An electric slide hangs behind an upright machine face on two of these parts, 30 mm between centres. Datum is the rear end and underside of the slide's adapter plate.

The plate is 125 mm long and 10 thick. Over each part it has M6 screws at 24, 58 and 108 mm and 4 mm pins at 41 and 92, standing 5 mm out. The machine's face is at 236 mm; its M6 screws enter 19 and 53 mm below the datum.

A sheet guard moves with the table. Ahead of 126 mm it sweeps down to 3 mm below the plate's underside. The space ends 80 mm below the datum. The pair must fit a guard notch 46 mm wide.

The slide's 40 N and the payload's 59 N act downward or across the pair, the payload up to 181 mm past the face and 52.5 above the datum. Keep the mass low. 2,000 a year.

With the slide on its side each rib takes 50 N over the 111 mm between plate and machine face. Held at both ends, it sees 50 × 111 / 2 = 2,775 N mm. At 12 mm thick, the 31 mm of metal above and below the window gives about 4 MPa. Overhang and twist add to that and need a test. The pair is then 42 mm wide and passes the 46 mm notch.

I mill it from 6061 flat bar and anodise it. The rib is 236 mm long and reaches 65 below the plate, tapering to 25 at the rear. Ahead of the adapter plate its top drops by 7 mm, which leaves 4 mm under the guard.

A window follows the taper and saves about 115 g. Its edges stay 22 mm below the top and 20 mm behind the end face, so the drilled M6 holes stop 5 mm short of it. One pin hole is oblong.

The part in build123d (millimetres):

```python
"""Rib. Drawn flat: x along the travel, y = 0 on the adapter plate."""

from dataclasses import dataclass
from build123d import *

LEAD_IN = 0.3  # chamfer at the mouths of holes
ADAPTER_L = 125
RIB_L = 236
RIB_H = 65
RIB_T = 12
RIB_TAIL_H, RIB_KNEE, RIB_TAIL_R, RIB_KNEE_R, RIB_RELIEF, RIB_RELIEF_R = 25, 127, 6, 20, 7, 5
WINDOW_TOP, WINDOW_BOTTOM, WINDOW_END, WINDOW_R, WINDOW_TIP_R = 22, 49, 216, 4, 3
RIB_SCREW_ZS, RIB_PIN_ZS, RIB_FOOT_YS = (24, 58, 108), (41, 92), (19, 53)
PITCH = {2.5: 0.45, 3: 0.5, 4: 0.7, 5: 0.8, 6: 1}
CLEARANCE = {2.5: 2.9, 3: 3.4, 4: 4.5, 5: 5.5, 6: 6.6}
COUNTERBORE = {3: 6, 4: 7.5, 5: 9.5, 6: 11}
SUNK_HEAD_D = 5.6
DOWN = (0, -1, 0)
LEFT = (-1, 0, 0)


@dataclass(frozen=True)
class Holes:
    """A set of like holes: "tap" for a thread, "ream" for a dowel (H7), "clear" for a screw's shank, "way" for balls or grease, "drill" for a plain one."""

    kind: str
    size: float
    mouths: list
    way: tuple
    depth: float
    through: bool = False
    head: float = 0  # depth of the counterbore
    tight: float = 0  # reamed so much under size
    oblong: float = 0  # the second hole of a pair is so much longer, in line with the first
    spare: float = 1  # drilled so much further than it is reamed

    @property
    def d(self):
        return CLEARANCE[self.size] if self.kind == "clear" else self.size - self.tight

    @property
    def drill_d(self):
        return {"tap": self.size - PITCH.get(self.size, 0), "ream": self.size - 0.2}.get(self.kind, self.d)

    @property
    def drill_depth(self):
        return self.depth + (0 if self.through else {"tap": 3 * PITCH.get(self.size, 0), "ream": self.spare}.get(self.kind, 0))

    @property
    def mouth_d(self):
        return COUNTERBORE[self.size] if self.head else self.d

    def slot(self):
        first, second = (Vector(m) for m in self.mouths)
        with BuildSketch(Plane(second, x_dir=first - second, z_dir=self.way)) as slot:
            SlotCenterToCenter(self.oblong, self.d + SLOT_PLAY)
        return slot.sketch

    def seats(self, sunk=0):
        """Where the screws' heads bear, or where pins stand that go in by sunk."""
        return [Plane(Vector(m) + Vector(self.way) * (self.head + sunk), z_dir=-Vector(self.way)).location for m in self.mouths]


PIN_DEEP = 6
PIN_OBLONG = 0.8
SLOT_PLAY = 0.03
RIB_TAPS = Holes("tap", 6, [(x, 0, 0) for x in RIB_SCREW_ZS], DOWN, 14)
RIB_PINS = Holes("ream", 4, [(x, 0, 0) for x in RIB_PIN_ZS], DOWN, PIN_DEEP, oblong=PIN_OBLONG)
RIB_FOOT_TAPS = Holes("tap", 6, [(RIB_L, -y, 0) for y in RIB_FOOT_YS], LEFT, 12)
ON_FACE = (Align.CENTER, Align.CENTER, Align.MIN)


def drill(*sets):
    """Cuts sets of holes into the part that is being built."""
    for holes in sets:
        with Locations(*[Plane(m, z_dir=holes.way) for m in holes.mouths]):
            Cylinder(holes.d / 2, holes.depth, align=ON_FACE, mode=Mode.SUBTRACT)
            if holes.drill_depth > holes.depth:
                Cylinder(holes.drill_d / 2, holes.drill_depth, align=ON_FACE, mode=Mode.SUBTRACT)
            if holes.head:
                Cylinder(holes.mouth_d / 2, holes.head, align=ON_FACE, mode=Mode.SUBTRACT)
            if holes.kind != "drill":
                Cone(holes.mouth_d / 2 + LEAD_IN, holes.mouth_d / 2, LEAD_IN, align=ON_FACE, mode=Mode.SUBTRACT)
        if holes.oblong:
            extrude(holes.slot(), holes.depth, dir=holes.way, mode=Mode.SUBTRACT)


def outline(points, radius=0):
    """A polygon; a third number at a point is that corner's own radius."""
    with BuildSketch() as sketch:
        with BuildLine():
            Polyline([p[:2] for p in points], close=True)
        make_face()
        for r in {p[2] if len(p) > 2 else radius for p in points} - {0}:
            corners = [Vector(p[:2]) for p in points if (p[2] if len(p) > 2 else radius) == r]
            fillet([v for v in sketch.vertices() if any((Vector(v) - c).length < 1e-6 for c in corners)], r)
    return sketch.sketch


def turned(profile):
    """The half section of a round piece, from (diameter, z) points."""
    return Plane.XZ * outline([(d / 2, z) for d, z in profile])


def rib_outline():
    return outline([
        (0, 0), (0, -RIB_TAIL_H, RIB_TAIL_R), (RIB_KNEE, -RIB_H, RIB_KNEE_R), (RIB_L, -RIB_H),
        (RIB_L, -RIB_RELIEF), (ADAPTER_L, -RIB_RELIEF, RIB_RELIEF_R), (ADAPTER_L, 0)])


def window_outline():
    """Its lower edge follows the rib's taper."""
    tip = RIB_KNEE - (WINDOW_BOTTOM - WINDOW_TOP) * RIB_KNEE / (RIB_H - RIB_TAIL_H)
    return outline([(tip, -WINDOW_TOP, WINDOW_TIP_R), (RIB_KNEE, -WINDOW_BOTTOM), (WINDOW_END, -WINDOW_BOTTOM), (WINDOW_END, -WINDOW_TOP)], WINDOW_R)


def recess(key, top, depth):
    with BuildSketch(Plane.XY.offset(top)) as hexagon:
        RegularPolygon(key / 2, 6, major_radius=False)
    extrude(hexagon.sketch, -depth, mode=Mode.SUBTRACT)


def shank(d, length):
    return [(0, -length), (0.76 * d, -length), (d, 0.12 * d - length)]


def make_sunk_screw(d, length):
    with BuildPart() as screw:
        revolve(turned([*shank(d, length), (d, (d - SUNK_HEAD_D) / 2), (SUNK_HEAD_D, 0), (0, 0)]), Axis.Z)
        recess(1.5, 0, 1)
    return screw.part


sunk = make_sunk_screw(2.5, 8)

with BuildPart() as rib:
    extrude(rib_outline(), RIB_T / 2, both=True)
    extrude(window_outline(), RIB_T / 2, both=True, mode=Mode.SUBTRACT)
    chamfer(rib.edges().group_by(Axis.Z)[0] + rib.edges().group_by(Axis.Z)[-1], LEAD_IN)
    drill(RIB_TAPS, RIB_PINS, RIB_FOOT_TAPS)

result = rib.part
```
